- Latches a 1 kg power supply to a 35 mm rail, and is drawn down 3.5 with a screwdriver from under the case.
- Datum: y back from the case, z up from its underside, x from the centre.
- Guide: a steel channel on the case, 31.4 wide inside. Its web lies at y = 6.4–8, and its bends have an inside radius of 1.6.
- Rail: touches the web at y = 8. Lips are 1 or 1.5 thick, the lower edge is near z = 44.4, and the wall behind is at y = 15.5.
- Web opening: 17.8 clear; its lower edge at z = 36.95 is the lower stop.
- Spring: 5 in diameter, 16.5 long at rest, stands on a steel tab 4.2 wide whose top is at z = 20.2 and underside at 18.6. It pushes up with 14–28 N.
- Load: the lip pushes the latch away from the case with about 100 N.
- 30,000 a year.

It has to slide dry on steel and hold 100 N, which acetal does, and moulding gives catch, pocket and eye in one shot.

- **Body:** 30.8 wide and 6 thick, with 0.3 play at each side and 0.2 front and back. Windows lighten it and leave bars of about 2.3.
- **Catch:** 17 wide. Its hooked face slopes about 22°, so the spring wedges it behind either lip. A ramp lets the lip push it down during mounting. It ends at y = 13.3, clear of the wall.
- **Strength:** the catch's neck is about 3.7 × 17. With the lip up to 4.3 from its middle, bending is 100 × 4.3 / (17 × 3.7² / 6) = 11 MPa.
- **Undercut:** a window under the nose lets the tool's core reach through and form it without a slide.
- **Spring pocket:** 5.4 wide, closed toward the web by a 0.9 skin. Its lower end meets the tab's underside, which is the upper stop.
- **Eye:** 10 × 4.5, reaching below the case for the screwdriver.

The part in CadQuery (millimetres):

```python
"""Slider. Here y counts from the case's front, so the brief's y = 0 is at y = 113; x and z are as in the brief."""

from math import radians, sqrt, tan
import cadquery as cq

HEIGHT = 124
DEPTH = 113
MID = HEIGHT / 2
PLAY = 0.1
LOOSE = 0.3
DRAFT = 0.6
RAIL_RECESS, RAIL_SLOT, WEDGE_ROOT, CATCH_REACH, CATCH_H, TRAVEL = 35.5, 1.7, 0.55, 2.9, 5.3, 3.5
RAIL_TOP, RAIL_BOTTOM = MID + RAIL_RECESS / 2, MID - RAIL_RECESS / 2
BRACKET_T = 1.6
BRACKET_H = 8
BRACKET_W = 34.6
BRACKET_ZS = (12, RAIL_TOP - 1)
FLOOR = DEPTH + BRACKET_H
LIFT = 0.5
CATCH_W, CATCH_T, SLIDER_GAP, SLIDER_TOP, BAR_T, EYE_OUT = 17, 3.8, 0.2, 56, 2.3, 4.5
SEAT_Z = 20.2
SPRING_D = 5
SPRING_L = 16.5
SKIN_T = 0.9

SLIDER_Y, SLIDER_T = DEPTH + SLIDER_GAP, BRACKET_H - BRACKET_T - 2 * SLIDER_GAP
SLIDER_SIDE, NOSE_SIDE, EYE_SIDE, SLIDER_HEEL = BRACKET_W / 2 - BRACKET_T - LOOSE, CATCH_W / 2 + SLIDER_GAP, 5, BRACKET_ZS[0] - 2


def slider_windows():
    """Openings for the screwdriver and the spring, under the catch's nose, and to lighten it."""
    spring, rail, stop, seat = SPRING_D / 2 + SLIDER_GAP, SLIDER_SIDE - BAR_T, SEAT_Z - BRACKET_T, SEAT_Z + SPRING_L
    middle = [(EYE_SIDE, BAR_T - EYE_OUT, BAR_T), (EYE_SIDE, 2 * BAR_T, stop - BAR_T), (spring, stop, seat),
              (rail, seat + BAR_T, RAIL_BOTTOM - CATCH_T), (NOSE_SIDE, RAIL_BOTTOM - PLAY, SLIDER_TOP - BAR_T)]
    beside = [(EYE_SIDE + BAR_T, SLIDER_HEEL, stop - BAR_T), (spring + BAR_T, stop, seat), (NOSE_SIDE + BAR_T, RAIL_BOTTOM + 1, SLIDER_TOP - BAR_T)]
    windows = cq.Workplane("XZ", origin=(0, SLIDER_Y, 0))
    for x, low, high in middle:
        windows = windows.moveTo(0, (low + high) / 2).rect(2 * x, high - low)
    for x, low, high in beside:
        for side in (-1, 1):
            windows = windows.moveTo(side * (x + rail) / 2, (low + high) / 2).rect(rail - x, high - low)
    return windows.extrude(-SLIDER_T, taper=DRAFT)


def plate(side, low, high):
    """A drafted plate with rounded corners, from low to high."""
    profile = cq.Sketch().rect(2 * side, high - low).vertices().fillet(1.5)
    return (
        cq.Workplane("XZ", origin=(0, SLIDER_Y, (low + high) / 2))
        .placeSketch(profile)
        .extrude(-SLIDER_T, taper=DRAFT)
    )


top, neck = SLIDER_Y + SLIDER_T, EYE_SIDE + BAR_T
slider = (
    plate(SLIDER_SIDE, SLIDER_HEEL - BAR_T, SLIDER_TOP)
    .union(plate(neck, -EYE_OUT, SLIDER_HEEL))
    .cut(slider_windows())
)

# room for the bracket's bends
bends = (
    cq.Workplane("XY", origin=(0, top, MID))
    .pushPoints([(-SLIDER_SIDE, 0), (SLIDER_SIDE, 0)])
    .polygon(4, sqrt(2) * BRACKET_T)
    .extrude(HEIGHT, both=True)
)
slider = slider.cut(bends)
slider = slider.cut(
    cq.Workplane("XY", origin=(0, top, SEAT_Z - BRACKET_T)).box(SPRING_D, 2 * BRACKET_T, 1.4 * BRACKET_T)
)

# a skin shuts the spring's pocket toward the window left in the web where the spring's tab is bent out
skin_l = SPRING_L - TRAVEL - PLAY
skin = (
    cq.Workplane("XY", origin=(0, top - SKIN_T, SEAT_Z + SPRING_L + PLAY - skin_l))
    .box(SPRING_D + 1, SKIN_T, skin_l, centered=(True, False, False))
)
slider = slider.union(skin)

# catch: a lead-in, and a wedge that the spring drives behind the lip
catch = (
    cq.Workplane("YZ", origin=(0, FLOOR, RAIL_BOTTOM))
    .polyline([(top - FLOOR, -CATCH_T), (CATCH_H, PLAY - CATCH_T), (CATCH_H, -LIFT), (RAIL_SLOT + 0.5, CATCH_REACH),
               (RAIL_SLOT, CATCH_REACH), (WEDGE_ROOT, 0), (top - FLOOR, SLIDER_T * tan(radians(DRAFT)) - PLAY)])
    .close()
    .extrude(CATCH_W / 2, both=True)
)
# draft on the catch's ends
ends = (
    cq.Workplane("XY", origin=(0, top, 0))
    .polyline([(-CATCH_W / 2, 0), (CATCH_W / 2, 0),
               (CATCH_W / 2 - 0.15, 2 * CATCH_H), (0.15 - CATCH_W / 2, 2 * CATCH_H)])
    .close()
    .extrude(HEIGHT)
)

result = slider.union(catch.intersect(ends))
```
